- A frame inside a drone's rotor boom, where the wing's rear spar ends.
- Datum: the boom's axis at this frame. The boom's skin is round, 80 mm outside and 0.9 mm thick, and is bonded on. Inside it, strips 16 mm wide lap its seams above and below, and reach in to a radius of 38.4 mm. A flat stub, 50 mm out, stands on each side.
- The boom's carbon tube, 34.9 mm in diameter, runs through 17 mm below the axis. A 4 mm cross pin fixes it, 5 mm aft.
- Inner side: the rear spar, 11.9 mm in diameter, slides in 4 mm above the axis and ends 22 mm out. It sets the boom's pitch until clamps on the main spar, 78 mm forward, are tight. Fore and aft it must not bind.
- Outer side: a 12 mm pin for a later wing, bonded at the same height.
- An end plate is held by M3 screws 30 mm fore and aft of that pin, at its height. The skin of both stubs has 8 mm holes there, which the ends of the screw posts fill.
- Cables pass above the tube.
- 80 a year, half for each side of the aircraft.

One piece has to place a tube, two pins, two screws and the skin relative to each other. Sintered PA12 does that without assembly.

A 2 mm disc with a cable window meets the skin. A hub 18 mm long holds the tube with 0.3 mm of clearance for glue. Barrels 16 mm across take the pins, and thin webs tie them to the screw posts.

The rear spar bears on a short land, over its last 12 mm. It has 0.3 mm of play in height, which sets pitch within 0.3 / 78 = 0.2°. Fore and aft the land is slotted by 0.8 mm, so it can't fight the main spar's clamps. The mouth is opened to 13.4 mm for easy entry.

Posts stand on both sides, and the hub has cross holes 5 mm fore and aft. The frame can therefore be turned round, and one part serves both booms.

The part in OpenSCAD (millimetres):

```openscad
// Pin frame. Takes the rear spar's end on its +x side, the outer pin on the other, and the screws of the outer fitting. It is turned round in the left boom.

$fn = 192;
eps = 0.01;

SIDES = [-1, 1];
AXIS_Z = 360;
BOND = 0.18;
SKIN = 0.9;
BOOM_R = 40;
STUB_X = 50;
FITTING_SCREWS_Y = [-8, 52];
SPIGOT = 7.5;
STRIP_FLAT = 37.3;
TUBE_D = 35;
TUBE_Z = -17;
SEAT_PLAY = 0.2;
// places and clocks a frame on its tube
CROSS_PIN = 4;
CROSS_PIN_LENGTH = 44;
FRAME_R = BOOM_R - SKIN - BOND;
FRAME_RIM = 4;
FRAME_WEB = 2;
HUB_WALL = 1.6;
PIN_HUB = 18;
// the rear spar only sets the boom's pitch until the clamps are tight: a short land, slotted fore and aft
PIN_FLOOR = 20;
PIN_LAND = 14;
PIN_SLOT = 0.8;
PIN_RELIEF = 1.4;
PIN_D = 12;
PIN_Y = 22;
PIN_Z = 364;

PIN_PIN_Y = (PIN_HUB + FRAME_WEB) / 4;

half = STUB_X - SKIN - BOND;
z = PIN_Z - AXIS_Z;
root = PIN_FLOOR - HUB_WALL;
barrel = PIN_D / 2 + 2;
posts = [for (y = FITTING_SCREWS_Y) y - PIN_Y];

// On the outer face of one side, with z pointing outwards.
module facing(side, y = 0) {
    translate([side * half, y, z])
        rotate([0, side * 90, 0])
            children();
}

// A disc in the boom, with a hole for the tube and a window for the cables.
module former_face(window_floor) {
    difference() {
        intersection() {
            circle(FRAME_R);
            square([2 * BOOM_R, 2 * STRIP_FLAT], center = true);
        }
        offset(r = 3) offset(delta = -3)
            difference() {
                circle(FRAME_R - FRAME_RIM);
                translate([-BOOM_R, window_floor - 2 * BOOM_R])
                    square(2 * BOOM_R);
            }
        translate([0, TUBE_Z])
            circle((TUBE_D + SEAT_PLAY) / 2);
    }
}

module tube_hub(length) {
    rotate([90, 0, 0])
        linear_extrude(length, center = true)
            translate([0, TUBE_Z])
                difference() {
                    circle((TUBE_D + SEAT_PLAY) / 2 + HUB_WALL);
                    circle((TUBE_D + SEAT_PLAY) / 2);
                }
}

module pin_holes(stations) {
    for (y = stations)
        translate([0, y, TUBE_Z])
            rotate([0, 90, 0])
                cylinder(h = CROSS_PIN_LENGTH, r = (CROSS_PIN + SEAT_PLAY) / 2, center = true);
}

// A hole down from z = 0, with a 90 degree countersink.
module countersunk_hole(r, sink_r, depth) {
    translate([0, 0, -depth])
        cylinder(h = depth + eps, r = r);
    translate([0, 0, r - sink_r])
        cylinder(h = sink_r - r + eps, r1 = r, r2 = sink_r + eps);
}

module wing(side) {
    translate([0, 0, z])
        linear_extrude(HUB_WALL, center = true)
            polygon([
                [side * root, -barrel],
                [side * (half - 7), posts[0]],
                [side * half, posts[0]],
                [side * half, posts[1]],
                [side * (half - 7), posts[1]],
                [side * root, barrel]
            ]);
}

difference() {
    union() {
        rotate([90, 0, 0])
            linear_extrude(FRAME_WEB, center = true)
                former_face(15);
        tube_hub(PIN_HUB);
        for (side = SIDES) {
            wing(side);
            facing(side)
                translate([0, 0, root - half])
                    cylinder(h = half - root, r = barrel);
            for (y = posts)
                facing(side, y) {
                    translate([0, 0, -9])
                        cylinder(h = 9, r = 5);
                    translate([0, 0, -1])
                        cylinder(h = STUB_X - half + 1, r = SPIGOT / 2);
                }
        }
    }

    for (side = SIDES, y = posts)
        facing(side, y)
            translate([0, 0, -8])
                cylinder(h = 8 + STUB_X - half + eps, r = 2);

    facing(-1)
        countersunk_hole((PIN_D + SEAT_PLAY) / 2, PIN_D / 2 + 0.6, half - PIN_FLOOR);
    facing(1)
        countersunk_hole((PIN_D + PIN_RELIEF) / 2, PIN_D / 2 + 1.1, half - PIN_FLOOR - PIN_LAND);
    translate([PIN_FLOOR, 0, z])
        rotate([90, 0, 90])
            linear_extrude(PIN_LAND + 1)
                hull()
                    for (side = SIDES)
                        translate([side * PIN_SLOT / 2, 0])
                            circle((PIN_D + SEAT_PLAY) / 2);

    pin_holes([-PIN_PIN_Y, PIN_PIN_Y]);
}
```
